A wire rope pulls on a lifting arm through a rod end, bolted by M5 to the side of a flat lug of aluminium 6061-T6. The rod end's ball is 8 mm wide with end faces 7.7 mm across, and its ring is 18 mm across and 6 mm wide, centred on the ball. As the arm moves, the ring tilts by up to 16 degrees to the bolt's axis and must touch neither the lug on one side nor the bolt's washer on the other. Something has to stand between the ball and each of them. The rope pulls with up to 347 N. Two per arm, ten a year.

Tilted by 16 degrees, the ring's rim comes 3 cos 16° + 9 sin 16° = 5.4 mm from the ball's centre. The ball's own face is at 4 mm, so bolted straight to the lug the ring would strike it. A 2.5 mm spacer moves the lug to 6.5 mm and leaves 1.1 mm. I do not go longer, because the rope bends the bolt: 347 N × 6.5 mm is already 2.3 N m.

The outside is 7 mm. That stays within the ball's 7.7 mm face, and the edge of the tilted ring's bore still passes it by about 0.2 mm. The bore is 5.1 mm, close on the bolt so that the narrow ring sits central.

It is drilled and parted from cold-drawn stainless 303 bar; annealed bar is too soft for such a small face. The face has only 18 mm², and the lug under it yields at about 275 MPa. An M5 bolt of class 8.8 at its full torque clamps with about 7 kN, or 390 MPa, and would sink the spacer into the lug. So tighten this bolt to 3 N m only: that gives about 3 kN, or 166 MPa, and the rope's 2.3 N m adds or takes away 93 MPa at most at the edge. The lug then bears up to 259 MPa, which is close to its limit, and the joint stays shut.

The model, in build123d:

```python
"""Ball spacer."""

from build123d import *

BALL_SPACER = 2.5
ROPE_BOLT_HOLE = 5.1


def turned(*points):
    """Revolves (diameter, z) points about Z."""
    with BuildSketch(Plane.XZ, mode=Mode.PRIVATE) as half:
        Polygon(*[(d / 2, z) for d, z in points], align=None)
    revolve(Plane.XZ * half.sketch_local, Axis.Z)


outside = 7
bore = ROPE_BOLT_HOLE
length = BALL_SPACER
edge = 0

with BuildPart() as p:
    if edge:
        turned((bore, 0), (outside - 2 * edge, 0), (outside, edge), (outside, length - edge), (outside - 2 * edge, length), (bore, length))
    else:
        turned((bore, 0), (outside, 0), (outside, length), (bore, length))

result = p.part
```
